When a pool robot is lifted out, the water in its hull must run off through a grid at the rear. While the pump runs, the same grid has to stay shut. Design the valve.

- Datum: floor under the front axle; y rearward, z up.
- The grid's outer face rises from (y 278.5, z 62) to (297, 87), then runs level at z 87.
- Sixteen slots cover x ±86.5 and y 280.5 to 293.5.
- Four 4.4 mm holes at x ±24 and ±72, y 301, pass the level wall, which is 2.6 mm thick.
- The hull inside is under suction, up to about 3 kPa.
- A brush sweeps a 40.5 mm radius round (330, 40).
- It sits in chlorinated water, is fitted by hand without tools, and 30,000 are needed yearly.

Pressure can do the work if the valve is a soft sheet on the outside of the grid: suction pulls it shut, and the weight of water inside pushes it open. No spring or hinge is needed.

EPDM stands pool water and stays flexible. The sheet is 1.5 mm thick and pressed to the grid's own bent profile, so it lies on the slots without preload. It is 180 mm wide and overlaps the outermost slots by 3.5 mm at each end and by about 2 mm below.

Four plugs moulded on the level part pull through the holes. Their necks fill the 4.4 mm holes, and 5.8 mm heads hold behind the wall. Each head tapers over 1.5 mm into a tail, 3.5 mm thick at its root and 15.7 mm long, which is threaded through the hole and pulled by hand from inside the hull. A head that merely tapers to a 2.4 mm tip over 2.2 mm can't be pulled home: it jams when its tip is 1.3 mm into the hole, still 1.3 mm short of the wall's inner face, so there is nothing to grip, and soft rubber swells when it is pushed. With the tail, nearly 14 mm already stands inside the wall when the head meets the hole, and the pull thins the rubber. The heads are soft enough to be stripped from the mould.

The free lower edge can swing out about 14 mm before it meets the brush.

The model, in CadQuery:

```python
"""Drain flap."""

import cadquery as cq

WALL = 2.6
TUB_REAR = 308
DRAIN_SLOPE, DRAIN_PLUGS = ((278.5, 62), (297, 87)), [(x, 301) for x in (-72, -24, 24, 72)]


def plug(at, top):
    """A rubber plug that is pulled by its tail through a hole in a wall whose far face lies at top."""
    return (
        cq.Workplane("XZ", origin=(*at, 0))
        .polyline([(0, top - WALL - 0.5), (2.2, top - WALL - 0.5), (2.2, top), (2.9, top), (2.9, top + 0.8), (1.75, top + 2.3), (1.6, top + 18), (0, top + 18)])
        .close()
        .revolve(360, (0, 0, 0), (0, 1, 0))
    )


def drain_flap_line(inset):
    (y0, z0), (y1, z1) = DRAIN_SLOPE
    line = cq.Workplane("YZ").polyline([(y0 - 1.5, 0), (400, 0), (400, z1), (y1, z1), (y0, z0)]).close()
    if inset:
        line = line.offset2D(-inset)
    return (
        line.extrude(120, both=True)
        .edges("|X").edges(cq.selectors.NearestToPointSelector((0, y1, z1))).fillet(2 - inset)
        .edges("|X").edges(cq.selectors.NearestToPointSelector((0, y0, z0))).fillet(6 - inset)
    )


def make_drain_flap():
    """Suction holds it on the grid."""
    bottom, top = DRAIN_SLOPE[0][1] + 1, DRAIN_SLOPE[1][1]
    space = (
        cq.Workplane("XY", origin=(0, 270, bottom))
        .box(180, TUB_REAR - 2 - 270, top + 1 - bottom, centered=(True, False, False))
    )
    flap = drain_flap_line(0).cut(drain_flap_line(1.5)).intersect(space)
    for at in DRAIN_PLUGS:
        flap = flap.union(plug(at, top + WALL))
    return flap


result = make_drain_flap()
```
